A rope winch has two upright end plates, each 30 mm thick, with 210 mm between them. One side of it needs a cover that also carries a plastic rope keeper. From the drum's axis and the middle between the plates, their edges lie 165 mm out to the side and end 165 mm above the axis. Each edge has M8 threads in the middle of its thickness, 16 mm deep, at 35 and 95 mm above the axis. The keeper is held by two M6 screws 25 mm above the axis, at 50 mm to the rear and 70 mm to the front. The rope leaves on this side below the axis, where the way must stay open. A slack rope pushes the keeper with perhaps 200 N. The air is damp; 20 a year.

Only the half above the axis may be closed, so the cover runs from 15 to 163 mm above it and leaves the rope's way free. Its 270 mm length ends flush with the outer faces of both end plates.

A flat sheet of 6061-T6, 6 mm thick, is stiff enough for a 200 N push. It spans 240 mm between the fixing screws, and the keeper's screws sit 50 and 70 mm inside them. Even the lowest 40 mm of the sheet, taken alone as a beam, sees only 27 MPa against a yield of about 240 MPa, and bends 0.8 mm. It resists damp air without paint.

Four 9 mm holes take M8 × 20 screws, which reach 14 mm into the 16 mm threads. Two 6.6 mm holes hold the keeper, 120 mm apart and off centre as its position asks. The part is laser-cut in one pass with 3 mm corners and needs no bending.

The model, in FreeCAD:

```python
"""Winch side, laid flat: x runs to the front from the middle between the end plates, y up from the drum's axis, and z = 0 is the face on the plates' edges."""

import FreeCAD as App
import Part
from FreeCAD import Vector

BOTH = (-1, 1)
CLEAR = {3: 3.4, 4: 4.5, 5: 5.5, 6: 6.6, 8: 9, 10: 11, 12: 13.5}  # ISO 273 clearance holes
WINCH = 330
WINCH_T = 30
WINCH_IN = 105
WINCH_OUT = WINCH_IN + WINCH_T
SIDE_H = 150
SIDE_T = 6
SIDE_SCREWS = (35, 95)
CLAMP_Z = 10
FIN_Y = 25
FIN_PITCH = 120


def holes(d, points):
    """Holes right through, square to the plane."""
    return [Part.makeCylinder(d / 2, SIDE_T + 2, Vector(x, y, -1)) for x, y in points]


side = Part.makeBox(2 * WINCH_OUT, SIDE_H - 2, SIDE_T, Vector(-WINCH_OUT, WINCH / 2 - SIDE_H, 0))
side = side.makeFillet(3, [e for e in side.Edges if e.BoundBox.ZLength > SIDE_T / 2])
side = side.cut(
    holes(CLEAR[8], [(s * (WINCH_IN + WINCH_T / 2), y) for s in BOTH for y in SIDE_SCREWS])
    + holes(CLEAR[6], [(CLAMP_Z + s * FIN_PITCH / 2, FIN_Y) for s in BOTH])
)

result = side
Part.show(result)
```
